A jack's handle is hinged on its round oil tank, and the tank is only clamped at its ends. When the user steers by the handle, the tank must not turn on the block below it.

- Tank: steel tube, 78 mm outside.
- The block has a 10 mm hole, parallel to the tank's axis and 50 mm from it. A 10 mm spring pin 32 mm long stands 12 mm deep in this hole.
- The new piece is fixed to the tank with its underside 12 mm above the block, and takes the upper end of the pin.
- Steering puts up to 1.9 kN sideways on the pin.
- Painted with the tank; used outdoors.
- One per jack, 1,500 a year.

A flat tab welded to the tank is enough. I laser cut it from 8 mm S355. The pin is 32 mm long, with 12 mm in the block and 12 mm across the gap, so the last 8 mm just fills the tab.

The inner edge is cut to the tank's 39 mm radius, so it sits close for the weld. The tab is 30 mm wide with a round end, centred on the 10 mm pin hole, which leaves 10 mm of steel round the hole at the sides and the end. The pin bears on it with 1.9 kN / (10 × 8 mm) = 24 MPa.

CAD program (FreeCAD, mm):

```python
"""Tank key."""

import math

import FreeCAD as App
import Part
from FreeCAD import Vector

SHEET = 8
TANK_D = 78
KEY_R = 50
KEY_W = 30
KEY_PIN_D = 10

tank_r = TANK_D / 2
half_w = KEY_W / 2

# Where the straight sides of the key meet the tank
tank_x = math.sqrt(tank_r**2 - half_w**2)

inner_bottom = Vector(tank_x, -half_w, 0)
outer_bottom = Vector(KEY_R, -half_w, 0)
outer_top = Vector(KEY_R, half_w, 0)
inner_top = Vector(tank_x, half_w, 0)

profile = Part.Wire([
    Part.LineSegment(inner_bottom, outer_bottom).toShape(),
    Part.Arc(outer_bottom, Vector(KEY_R + half_w, 0, 0), outer_top).toShape(),
    Part.LineSegment(outer_top, inner_top).toShape(),
    Part.Arc(inner_top, Vector(tank_r, 0, 0), inner_bottom).toShape(),
])

key = Part.Face(profile).extrude(Vector(0, 0, SHEET))
pin_hole = Part.makeCylinder(KEY_PIN_D / 2, SHEET + 2, Vector(KEY_R, 0, -1))
key = key.cut(pin_hole)

result = key
Part.show(result)
```
